The charging port of a mobile robot hangs on the back of its battery, so that both slide out together, and this bracket carries it. The datum is where the battery's back meets the level of the port block's top face. The battery has two M5 threads 27 mm above the datum, 9 mm either side of the middle; the block has two M5 threads in its top, 44 mm behind the battery and 9 mm either side. The block's front is 32 mm behind the battery, and nuts and cable ends fill that gap. The battery's handle passes 39 mm above the datum, and the body's cover is 62 mm behind the battery. Charger contacts push the block toward the battery with 100 N, 19 mm below its top. Indoor use, 300 pieces yearly.

The gap between block and battery must stay open for the terminals, so the bracket passes over the top: an L of 4 mm mild steel, 36 mm wide, with one bend of 4 mm inside radius. It is laser-cut, bent and zinc plated.

The level leg is 54 mm long. The last 22 mm of its length lie on the block, and it ends 8 mm before the cover. The upright ends 36 mm above the block's top, just under the handle. Each leg has two 5.5 mm holes 18 mm apart, so neither joint can turn.

The charger's push acts 27 mm below the point where the upright, just above its bend, first bears on the battery, and bends it there with 2.7 N m. On a section of 36 × 4 mm that is 28 MPa, far below the steel's yield of 235. The two screws in the battery stand 19 mm above that point and are pulled with 2.7 / 0.019 = 142 N together, which is little for M5.

CAD program (build123d, mm):

```python
"""Port bracket. The battery's back lies on y = 0, and behind it is toward -y. z is the height above the floor: the datum, level with the block's top, is at z = 179."""

from build123d import *

LOW = (Align.CENTER, Align.CENTER, Align.MIN)
SIDES = (1, -1)  # either way from the middle
CLEAR = {3: 3.4, 4: 4.5, 5: 5.5, 6: 6.6, 8: 9}  # ISO 273, medium


def corners_of(length, width, about=(0, 0)):
    return sorted({(about[0] + a * length / 2, about[1] + b * width / 2) for a in SIDES for b in SIDES})


NOSE_RECESS = (-124, 124, 160, 74, 32, 15, 16)
BATTERY = (194, 420, 112)
BATTERY_X = -267
BATTERY_BACK = BATTERY_X - BATTERY[0] / 2
BRACKET_T, BRACKET_R = 4, 4
NOSE_X, NOSE_BRACKET_W, NOSE_UNIT = 398, 36, (66, 96, 38)
NOSE_Z = NOSE_RECESS[2] - NOSE_UNIT[2] / 2
PORT_SCREWS = corners_of(18, 0, (0, -38))
PORT_FEET = corners_of(18, 0, (0, 206))
PORT_TOP, PORT_FACE = NOSE_Z + NOSE_UNIT[2], NOSE_X - NOSE_BRACKET_W / 2 + NOSE_UNIT[0]
PORT_BRACKET = [(-54, PORT_TOP + BRACKET_T / 2), (-BRACKET_T / 2, PORT_TOP + BRACKET_T / 2), (-BRACKET_T / 2, 215)]


def bores(places, d, bottom, top):
    with Locations(*[(x, y, min(bottom, top)) for x, y in places]):
        Cylinder(d / 2, abs(top - bottom), align=LOW, mode=Mode.SUBTRACT)


def bent_strip(middle, width):
    with BuildPart() as bracket:
        with BuildLine(Plane.YZ):
            FilletPolyline(*middle, radius=BRACKET_R + BRACKET_T / 2)
        with BuildSketch(Plane((0, *middle[0]), x_dir=(1, 0, 0), z_dir=(0, 1, 0))):
            Rectangle(width, BRACKET_T)
        sweep()
    return bracket.part


PORT_BRACKET_HOLES = [(x, -PORT_FACE - z - BATTERY_BACK) for x, z in PORT_SCREWS]

with BuildPart() as bracket:
    add(bent_strip(PORT_BRACKET, NOSE_BRACKET_W))
    bores(PORT_BRACKET_HOLES, CLEAR[5], PORT_TOP, PORT_TOP + BRACKET_T)
    with Locations(Plane.XZ):
        bores(PORT_FEET, CLEAR[5], 0, BRACKET_T)

result = bracket.part
```
